- An upright screen on an instrument's deck. It keeps a rising fibre bundle, and the housing's side, off the focus drive and flash lamp. 1,200 a year.
- Datum: the front of two M4 threads in the deck; x points inwards to the optics, y to the rear, z up from the deck. The second thread is at y = 180.
- To be screened: the focus drive from y = -10 to 44, and the lamp from y = 119 to 151, up to z = 117.
- Inner fibre loops come out to x = 16.5.
- The outer bundle rises through a 13 mm bush at x = -15, y = 13, and crosses over the screen at z = 130.
- Load: a service hand pushing 10 N at the top edge. Dry indoor air.

A screen with one row of fixings is an angle, so it is one 2 mm aluminium sheet with a single bend of 2 mm inside radius.

The upright's inner face stands at x = 15, 1.5 mm clear of the inner fibre loops. It is 120 mm high, just above the lamp and 10 mm below the crossing bundle. Its length of 212 mm, from y = -17 to 195, covers both the focus drive and the lamp.

The foot turns outwards, where a screwdriver reaches it from above with the optics in place. It ends at x = -7, 1.5 mm short of the fibre bush. Two 4.5 mm holes take M4 pan screws and lie well off the bend.

A 10 N push at the top gives 10 x 120 / (212 x 2² / 6) = 8.5 MPa when the full length shares it. Nothing passes through the upright or fastens to it, so it has no holes.

The model, in build123d:

```python
"""Left wall. The brief's datum, the front M4 thread, lies at (-134, -45, 0) here; the axes point the same ways."""

from functools import cache
from math import radians, tan
from build123d import *

UP = (0, 0, 1)
CUT = Mode.SUBTRACT
CLEAR = {3: 3.4, 4: 4.5, 6: 6.6}
SIDE_T = 2
SIDE_X = 120
SIDE_FOOT = 21
SIDE_END = 150
LEFT_SCREWS = [(-SIDE_X - 14, y) for y in (-45, 135)]


def slope(degrees):
    return tan(radians(degrees))


def at(point, way=UP):
    return Location(Plane(point, z_dir=way))


def on(z, points, origin=(0, 0)):
    """A pattern on a level face."""
    return [(origin[0] + x, origin[1] + y, z) for x, y in points]


def boss(points, way, d, height, taper=0, mode=Mode.ADD):
    with Locations(*[at(p, way) for p in points]):
        stand = (Align.CENTER, Align.CENTER, Align.MIN)
        Cone(d / 2, d / 2 - height * slope(taper), height, align=stand, mode=mode) if taper else Cylinder(d / 2, height, align=stand, mode=mode)


def drill(points, way, d, depth, taper=0):
    """Holes into a face that looks toward way."""
    boss(points, -Vector(way), d, depth, taper, CUT)


def folded(t, r, *points):
    """Section of a sheet of thickness t and inner radius r, whose middle follows the points."""
    with BuildSketch() as section:
        with BuildLine():
            FilletPolyline(*points, radius=r + t / 2)
        trace(line_width=t)
    return section.sketch


@cache
def make_left_wall():
    with BuildPart() as wall:
        with BuildSketch(Plane.XZ.offset(-SIDE_END)):
            add(folded(SIDE_T, SIDE_T, (-SIDE_X - SIDE_FOOT, SIDE_T / 2), (-SIDE_X, SIDE_T / 2), (-SIDE_X, 120)))
        extrude(amount=SIDE_END + 62)
        drill(on(SIDE_T, LEFT_SCREWS), UP, CLEAR[4], SIDE_T)
    return wall.part


result = make_left_wall()
```
